Connect a NEMA 23 motor to a gear pump through a 10 mm wall. The datum is the wall's back face, on the pump shaft's axis.

The wall has a 24 mm bore; the pump's register fills its front 2 mm and holds a 16 mm shaft seal, which must not creep out. The 8 mm pump shaft ends 14 mm behind the wall. Any leak past the seal must run down into a groove in the wall's front 5 mm.

The motor has a 38.1 mm pilot, a shaft 21 mm long, a 56.4 mm square flange and holes on a 47.14 mm square; the wall has M4 threads to match. A jaw coupling, 20 mm across, lies 3 to 28 mm behind the wall. Its pump-side set screw, 8.5 mm behind the wall, is tightened in place from above. Leave 3 mm between the shaft ends.

Torque is 2 N m. Two per robot, 600 a year.

Shaft end, gap and motor shaft add up to 14 + 3 + 21 = 38 mm, which is the body's length. It is milled from 6061 plate, 56.4 mm square like the motor. Four long M4 screws pass through it into the wall, so it needs no flange.

A 23.96 mm nose centres it in the wall and a 38.2 mm seat centres the motor. With the pump's fit taken as equal to the nose's, these fits let the shafts stand about 0.09 mm apart, which a jaw coupling can take.

The nose is 7.8 mm long and ends 0.2 mm from the pump's register. Its 12 mm bore leaves a ring that holds the shaft seal in. A 2.5 mm weep hole underneath leads leakage into the wall's groove.

The 28 mm inner bore clears the coupling by 4 mm. A 16 mm hole from top to bottom admits the key and drains the space.

CAD program (FreeCAD, mm):

```python
"""Lantern."""

import FreeCAD as App
import Part
from FreeCAD import Vector

X, Y, Z = Vector(1, 0, 0), Vector(0, 1, 0), Vector(0, 0, 1)
SEAM = 0.2
CLEARANCE = {3: 3.4, 4: 4.5, 5: 5.5, 6: 6.6}
LEAD_IN = 0.4
MOTOR_W = 56.4
MOTOR_PILOT = 38.1
MOTOR_HOLES = [(a, b) for a in (-23.57, 23.57) for b in (-23.57, 23.57)]
WALL_T = 10
PUMP_PILOT = 24
LANTERN_L = 38


def rod(point, way, d, length):
    return Part.makeCylinder(d / 2, length, Vector(*point), way)


def turned(profile):
    """The profile (radius, z) revolved."""
    points = [Vector(r, 0, z) for r, z in profile]
    face = Part.Face(Part.makePolygon(points + points[:1]))
    return face.revolve(Vector(0, 0, 0), Z, 360)


def make_lantern():
    # Centres the motor on the pump's shaft, and its nose backs the shaft seal; the coupling is tightened through its window, which also drains it
    nose = WALL_T - 2 - SEAM
    body = Part.makeBox(MOTOR_W, MOTOR_W, LANTERN_L, Vector(-MOTOR_W / 2, -MOTOR_W / 2, -LANTERN_L))
    uprights = [e for e in body.Edges if e.BoundBox.ZLength > LANTERN_L / 2]
    body = body.makeFillet(3, uprights)
    body = body.fuse(rod((0, 0, 0), Z, PUMP_PILOT - 0.04, nose)).removeSplitter()

    profile = [(MOTOR_PILOT + 0.1 + 2 * LEAD_IN, 0), (MOTOR_PILOT + 0.1, LEAD_IN), (MOTOR_PILOT + 0.1, 2.5), (28, 2.5), (28, LANTERN_L - 2.5), (12, LANTERN_L - 2.5), (12, LANTERN_L + nose)]
    section = [(0, 0)] + [(d / 2, depth) for d, depth in profile] + [(0, LANTERN_L + nose)]
    bore = turned([(r, depth - LANTERN_L) for r, depth in section])
    lantern = body.cut(bore)

    for a, b in MOTOR_HOLES:
        lantern = lantern.cut(rod((a, b, 0), -Z, CLEARANCE[4], LANTERN_L))
    lantern = lantern.cut(rod((0, MOTOR_W / 2, -14), -Y, 16, MOTOR_W))
    lantern = lantern.cut(rod((0, -PUMP_PILOT / 2, nose - 2.2), Y, 2.5, PUMP_PILOT / 2))  # weep hole
    return lantern.removeSplitter()


result = make_lantern()
Part.show(result)
```
